In our silicon crystal puller a heat shield hangs on two vertical rods, which lower it by 200 mm before growth. Please design the rod.

Heights are measured down from the underside of the lift arm:
- The arm is 25 mm thick with a 24.2 mm hole. Its underside has a recess, 32 mm wide and 2.3 mm deep, for an O-ring 23 x 3. An M24 nut, 21.5 mm high, goes on top.
- The shield's carrier has its top face at 830 mm. It is 30 mm thick and tapped M24 right through.
- With the shield raised, the rod passes a 56 mm bore from 335 to 575 mm. It must not touch it.

Shield and carrier weigh about 150 kg. Their centre of mass lies 285 mm to one side of the plane of the rods, and nothing guides them sideways. Below the arm is hot argon with silicon monoxide at 20 mbar, above it air. We need 400 rods a year.

Because the load hangs off to one side, each rod is bent over its whole length by 150 x 9.81 x 0.285 / 2 = 210 N m. In a 50 mm rod that is 17 MPa. It bends about 0.6 mm by the lower end of the bore, where 3 mm is free all round. A 40 mm rod would be strong enough, but would let the shield tilt 2.4 times as far.

The rod is 316L bright bar, so only its ends are turned. Stainless steel needs no coating that could flake into the furnace.

Both ends step down to M24 studs. The 50 mm shoulders, clamped on arm and carrier, take the moment: 210 N m over 25 mm pulls the stud with 8.4 kN, or 28 MPa in the 19.5 mm thread relief. That relief lets the lower stud screw home. At 28 mm long, it stays inside the carrier. The upper stud is plain for its first 20 mm, so the O-ring seals on smooth metal.

CAD program (build123d, mm):

```python
"""Shield rod. The shield hangs behind the two rods, and bends each with 210 N m."""

from build123d import *

LID_Z = 4000  # main shell to lid
CENTRE = ((0, 0),)


def grid(us, vs):
    return [(u, v) for u in us for v in vs]


def both(size, middle=0):
    return middle - size, middle + size


TOP_FELT_Z = 3790
SHIELD_RODS = grid(both(535), [-316])
LID = Pos(0, 0, LID_Z)
JACKET_PIPES = grid(both(415), [0])
LID_PORTS = [Pos(x, y, z) * Rot(0, 0, 180 * (x < 0)) for places, z in ((JACKET_PIPES, 600), (SHIELD_RODS, 490)) for x, y in places]
LID_LIFTS = [LID * port for port in LID_PORTS]
JACKET_LIFTS, SHIELD_LIFTS = LID_LIFTS[:2], LID_LIFTS[2:]
SHIELD_TRAVEL = (-200, 0)
JACKET_ARM_Z, SHIELD_ARM_Z = 430, 360  # the lift arms above their ports
LIFT_ARMS = [lift * Pos(0, 0, z) for lifts, z in ((JACKET_LIFTS, JACKET_ARM_Z), (SHIELD_LIFTS, SHIELD_ARM_Z)) for lift in lifts]
SHIELD_Z = TOP_FELT_Z - SHIELD_TRAVEL[0]
CARRIER_T = 30
SHIELD_ROD_D, SHIELD_STUD = 50, 28
SHIELD_ROD_L = LIFT_ARMS[2].position.Z - SHIELD_Z - CARRIER_T


def prism(sketch, a, b, axis="Z", mode=Mode.ADD):
    """Extrudes a sketch from a to b along an axis. It is drawn in (y, z) for X, (x, z) for Y and (x, y) for Z."""
    plane = {"X": Plane.YZ.offset(a), "Y": Plane.XZ.offset(-b), "Z": Plane.XY.offset(a)}[axis]
    extrude(plane * sketch, b - a, dir=plane.z_dir, mode=mode)


def outline(*corners):
    """A polygon; a third number rounds that corner."""
    points = [c[:2] for c in corners]
    clockwise = sum(p[0] * q[1] - q[0] * p[1] for p, q in zip(points, points[1:] + points[:1])) < 0
    with BuildSketch(mode=Mode.PRIVATE) as sketch:
        Polygon(*(points[::-1] if clockwise else points), align=None)
        for u, v, radius in (c for c in corners if len(c) == 3):
            fillet(sketch.vertices().sort_by_distance((u, v, 0))[0], radius)
    return sketch.sketch


def boss(d, a, b, at=CENTRE, axis="Z", mode=Mode.ADD):
    with BuildSketch(mode=Mode.PRIVATE) as sketch:
        with Locations(*at):
            Circle(d / 2)
    prism(sketch.sketch, a, b, axis, mode)


def turned(*profile, mode=Mode.ADD):
    """Revolves a profile of (r, z) about z."""
    revolve(Plane.XZ * outline(*profile), Axis.Z, mode=mode)


def ring(outside, inside, a, b, mode=Mode.ADD):
    turned((inside / 2, a), (outside / 2, a), (outside / 2, b), (inside / 2, b), mode=mode)


with BuildPart() as part:
    boss(SHIELD_ROD_D, -SHIELD_ROD_L, 0)
    boss(24, -SHIELD_ROD_L - SHIELD_STUD, 52)
    ring(24, 19.5, -SHIELD_ROD_L - 6, -SHIELD_ROD_L, Mode.SUBTRACT)  # thread relief

result = part.part
```
